Each of an aircraft's four control surfaces is a thin folded aluminium skin, 1043 mm long, that needs three ribs: 120 a year. Measured from the hinge axis, the skin's inside has a nose radius of 26 mm and two flat sides that close at 14.5 degrees each; a solid trailing-edge strip starts 90 mm aft. The surface turns on a fixed 10 mm rod in plastic bushes of 12 mm outside diameter at its two ends. At one end a pushrod drives it through an M5 shoulder screw, 19 mm above the axis, with up to 1.6 kN at full travel; the rod end sits beside the rib, and its force acts 4 mm off the rib's face. It works outdoors, over 25 degrees each way.

One rib does three jobs here: former, bearing seat and drive horn. Making all three ribs alike saves a separate horn and two part numbers. At the middle station the bush hole simply lets the rod pass.

The plate is 5 mm 6061-T6, laser-cut. That gives the screw's 6 mm shoulder 4.2 mm of bearing, where 1.6 kN presses with 63 MPa on average, and gives the bush a proper seat. The 12 mm seat is reamed after cutting so that the bush presses in true. The shoulder's 6 mm hole is reamed too, and the two 2.5 mm rivet holes beside it are drilled.

The plate has no thread of its own, because the force acts 4 mm off it. In an M5 thread cut in the plate, this lever would raise the pressure at the thread's edge to about 560 MPa, twice the yield of 6061-T6, and bend the screw's core with about 1,000 MPa. Instead the screw's shoulder passes through the plate into an M5 self-locking nut plate, riveted inside the driven end's rib before that rib goes into the skin. The rivets are countersunk flush on the pushrod's side, so that the rod end swings clear.

The screw then clamps the rod end's ball against the rib, and the ball's end face carries the lever. This is asked of the pushrod's designer: at this end a shoulder 6 mm thick and 12 mm long, which stops short of the 12.8 mm of ball and plate, and a ball with flat ends 9 mm across. Tightened with 5 N m above the nut's own drag, the screw clamps with about 5 kN. That keeps the joint shut up to 8.1 N m, against the lever's 6.4 N m, and presses the plate with about 250 MPa at the ball's edge, under its yield of 276 MPa.

The outline follows the skin with 0.1 mm for adhesive, so the nose has a radius of 25.9 mm. It stops 85 mm behind the axis, 5 mm short of the trailing-edge strip. The 6 mm hole at 19 mm leaves 3.9 mm of metal to the nose edge and 10 mm to the bush. The rivet holes, 8.75 mm to either side of it, have their centres 5 mm or more from the edge. A 20 mm hole, 34 mm behind the axis, lightens the plate where little load passes.

The part in CadQuery (millimetres):

```python
"""Elevon rib."""

import math
import cadquery as cq

BOND = 0.1  # glue line on metal
ELEVON_R = 26
ELEVON_WEDGE = 14.5
ELEVON_RIB_T = 5
BUSH_D = 12
HORN = 19
NUT_RIVET = 8.75  # from the pushrod's screw to each rivet of its nut plate

RIB_R = ELEVON_R - BOND
RIB_X = 85  # the rib's blunt rear end
wedge = math.radians(ELEVON_WEDGE)
tangent_x, tangent_y = RIB_R * math.sin(wedge), RIB_R * math.cos(wedge)
rear_y = (RIB_R - RIB_X * math.sin(wedge)) / math.cos(wedge)

rib = (
    cq.Workplane("XY")
    .moveTo(RIB_X, -rear_y)
    .lineTo(tangent_x, -tangent_y)
    .threePointArc((-RIB_R, 0), (tangent_x, tangent_y))
    .lineTo(RIB_X, rear_y)
    .close()
    .extrude(ELEVON_RIB_T)
)
rib = rib.cut(cq.Workplane("XY").circle(BUSH_D / 2).extrude(ELEVON_RIB_T))
rib = rib.cut(cq.Workplane("XY").center(34, 0).circle(10).extrude(ELEVON_RIB_T))

# reamed for the shoulder of the pushrod's screw
rib = rib.cut(cq.Workplane("XY").center(0, HORN).circle(6 / 2).extrude(ELEVON_RIB_T))
# countersunk on the pushrod's side, at the driven end only
rib = rib.cut(
    cq.Workplane("XY")
    .pushPoints([(x, HORN) for x in (-NUT_RIVET, NUT_RIVET)])
    .circle(2.5 / 2)
    .extrude(ELEVON_RIB_T)
)

result = rib
```
